In a robot's right shoulder a worm gearbox swings the arm forward, and the whole gearbox is pushed outward to lift the arm sideways. The lid on its body side closes it and takes that push. 2 a year.

Datum: the worm wheel's middle; x along its axis toward the body, y rearward, z up.
- Housing face at x = 18, bore 62 mm, outline y = ±37, z = −54 to 35; below z = 22 the servo's mount carries the face on to y = 46 and, behind y = 34, down to z = −63. Pilots for 3.5 mm screws at (y, z) = (−27, 26), (27, 26), (−29, −22), (27.5, −21).
- Teeth end at x = 7. Bearing 6806 (30 × 42 × 7) at x = 8 to 15, loaded with 400 N.
- The worm, 24 mm in diameter, lies along y at z = −38.
- Angle sensor: 13 mm square, 5 thick, its face at x = 18 on the axis, its shaft toward the wheel. It must come out without opening the gearbox.
- Pushing rod: eye 14 mm wide on a 5 mm pin along y, centred at (39, −20, 5). 335 N, level at rest, turning 70° relative to the lid.

Cover, bearing seat, sensor seat and fork share one small plate, so I sinter it in PA12 as one piece; two a year justify no tool.

A 61.8 mm spigot centres the lid in the bore and carries the bearing in a 41.96 mm seat, a light push fit. It ends 1.5 mm from the teeth and is relieved for the worm. The plate is 5 mm thick.

The sensor drops into a square pocket from the body side. Two washer-head screws, 9.5 mm above and below the axis, trap it, so it comes out without opening the gearbox.

The fork stands 16 mm off the plate, beside the sensor, with a 14.4 mm gap and 5.8 mm cheeks. With the arm down the rod pushes straight into the plate. At 70° it pushes almost along it: 335 × sin 70° × 16 mm = 5 N·m at the cheeks' roots. They widen there to 24 mm, which keeps the stress near 4.5 MPa.

The model, in FreeCAD:

```python
"""Right shoulder lid. It is built with x away from the body; the last step mirrors it, so that x points toward the body as in the brief."""

import math
import FreeCAD as App
import Part
from FreeCAD import Vector

X, Y, Z, O = Vector(1, 0, 0), Vector(0, 1, 0), Vector(0, 0, 1), Vector(0, 0, 0)
FAR = 400  # a cut that runs right through
LIFT_X, LIFT_Z = 155, 281  # the worm wheel's middle, from the axis on which the robot's waist rolls
RUN = 0.4  # play of a printed running fit, on the diameter or across a fork
SLIP = 0.2  # play of a printed spigot
TIGHT = 0.04  # a bearing is a light push fit in its printed seat and on its printed hub, and can be pushed out again
LEAD_IN = 0.5
PILOT = {2.2: 1.8, 2.9: 2.3, 3.5: 2.8, 4.2: 3.3}  # thread-forming screws in nylon
CLEAR = {2.2: 2.6, 2.9: 3.4, 3.5: 4, 4.2: 4.8, 3: 3.4, 4: 4.5, 5: 5.5, 6: 6.6, 8: 9}
PIN_D = 5
EYE_W = 14
EYE_R = 8
CHEEK = 5.8
CLEVIS_W = EYE_W + RUN + 2 * CHEEK
B6806_OUTER, B6806_WIDE = 42, 7
POT = 13
POT_DEEP = 5
POT_SHAFT = 4
POT_SCREW = 9.5


def both(v):
    return (-v, v)


def rounds(d, way, span, spots=(O,)):
    """A cylinder at each spot; span is measured from the spot along way."""
    return [Part.makeCylinder(d / 2, span[1] - span[0], p + way * span[0], way) for p in spots]


def seat(d, way, span):
    """A bore from span[0] to its mouth at span[1], with a lead-in."""
    a, b = span
    bore = Part.makeCylinder(d / 2, b - a - LEAD_IN, way * a, way)
    mouth = Part.makeCone(d / 2, d / 2 + LEAD_IN, LEAD_IN, way * (b - LEAD_IN), way)
    return bore.fuse(mouth)


def stub(d, way, span):
    """A shaft from span[0] to its chamfered end at span[1]."""
    a, b = span
    shaft = Part.makeCylinder(d / 2, b - a - LEAD_IN, way * a, way)
    end = Part.makeCone(d / 2, d / 2 - LEAD_IN, LEAD_IN, way * (b - LEAD_IN), way)
    return shaft.fuse(end)


def prism(points, span):
    """A rectangle of (y, z, corner radius), from its lowest corner to the opposite one, extruded over span along x."""
    (y0, z0), (y1, z1) = points[0][:2], points[2][:2]
    block = Part.makeBox(span[1] - span[0], y1 - y0, z1 - z0, Vector(span[0], y0, z0))
    for r in sorted({p[2] for p in points}):
        corners = [p for p in points if p[2] == r]
        edges = [e for e in block.Edges
                 if any(math.hypot(e.CenterOfMass.y - p[0], e.CenterOfMass.z - p[1]) < 1e-5 for p in corners)]
        block = block.makeFillet(r, edges)
    return block


def box_outline(us, vs, r):
    return [(us[0], vs[0], r), (us[1], vs[0], r), (us[1], vs[1], r), (us[0], vs[1], r)]


def pot_seat(x):
    """A square pocket for a potentiometer whose face lies at x, with the pilots of the two screws that trap it."""
    pocket = prism(box_outline(both(POT / 2 + 0.1), both(POT / 2 + 0.1), 2), (x - POT_DEEP - 1, x))
    shaft = rounds(POT_SHAFT + 2, X, (0, 3), [Vector(x, 0, 0)])
    pot_screws = [Vector(x - POT_DEEP, 0, z) for z in both(POT_SCREW)]
    return [pocket] + shaft + rounds(PILOT[2.9], X, (-1, 8), pot_screws)


MODULE = 2
WORM_PD = 20
WORM_BORE = 25.4
SPLIT = 18  # a lid's face, from the wheel's middle
LIFT_TEETH, LIFT_HALF, LIFT_FAR, LIFT_LID = 28, 7, 8, 23
CENTRES = (MODULE * LIFT_TEETH + WORM_PD) / 2
CHAMBER = MODULE * (LIFT_TEETH + 3)


def lid_plug(lid):
    """A lid's spigot, which carries the second bearing, and the seat of the joint's potentiometer."""
    face = LIFT_HALF + 1.5
    floor = LIFT_FAR + B6806_WIDE
    lid = lid.fuse(stub(CHAMBER - SLIP, X, (-SPLIT, -face))).removeSplitter()
    cuts = rounds(WORM_BORE, Y, both(FAR), [Z * -CENTRES])
    cuts.append(seat(B6806_OUTER - TIGHT, X, (-floor, -face)))
    cuts += rounds(B6806_OUTER - 4, X, (-floor - 1, 0))
    cuts += pot_seat(POT_DEEP - LIFT_LID)
    for tool in cuts:
        lid = lid.cut(tool)
    return lid


def clevis(lid, at, foot, spread=12):
    """Two cheeks round a pin at "at", standing on the face that lies at foot from it along x."""
    for y in (-CLEVIS_W / 2, (EYE_W + RUN) / 2):
        p = at + Y * y
        low, high = p - Z * EYE_R, p + Z * EYE_R
        foot_low, foot_high = p + Vector(foot, 0, -spread), p + Vector(foot, 0, spread)
        profile = Part.Wire([
            Part.LineSegment(low, foot_low).toShape(),
            Part.LineSegment(foot_low, foot_high).toShape(),
            Part.LineSegment(foot_high, high).toShape(),
            Part.Arc(high, p - X * EYE_R, low).toShape(),
        ])
        lid = lid.fuse(Part.Face(profile).extrude(Y * CHEEK))
    return lid.cut(rounds(PIN_D, Y, both(CLEVIS_W / 2), [at])[0])


PUSH_X, PUSH_Y, PUSH_Z = 116, 20, 286  # the eye of the pushing rod (the side lift's piston), from the same axis; the left shoulder's rod lies at y = +20, so that the two pass each other
LIFT_LID_SCREWS = [Vector(-LIFT_LID, y, z) for y, z in ((-27, 26), (27, 26), (-29, -22), (27.5, -21))]


def shoulder_lid(y):
    """Closes the forward lift, and takes the push of the side lift's piston at y."""
    eye = Vector(PUSH_X - LIFT_X, y, PUSH_Z - LIFT_Z)
    lid = prism([(-37, -54, 4), (37, -54, 8), (37, 35, 8), (-37, 35, 8)], (-LIFT_LID, -SPLIT))
    lid = lid_plug(lid)
    lid = clevis(lid, eye, -LIFT_LID - eye.x)
    for hole in rounds(CLEAR[3.5], X, (0, LIFT_LID - SPLIT), LIFT_LID_SCREWS):
        lid = lid.cut(hole)
    return lid.removeSplitter()


part = shoulder_lid(-PUSH_Y)

result = part.mirror(O, X)
Part.show(result)
```
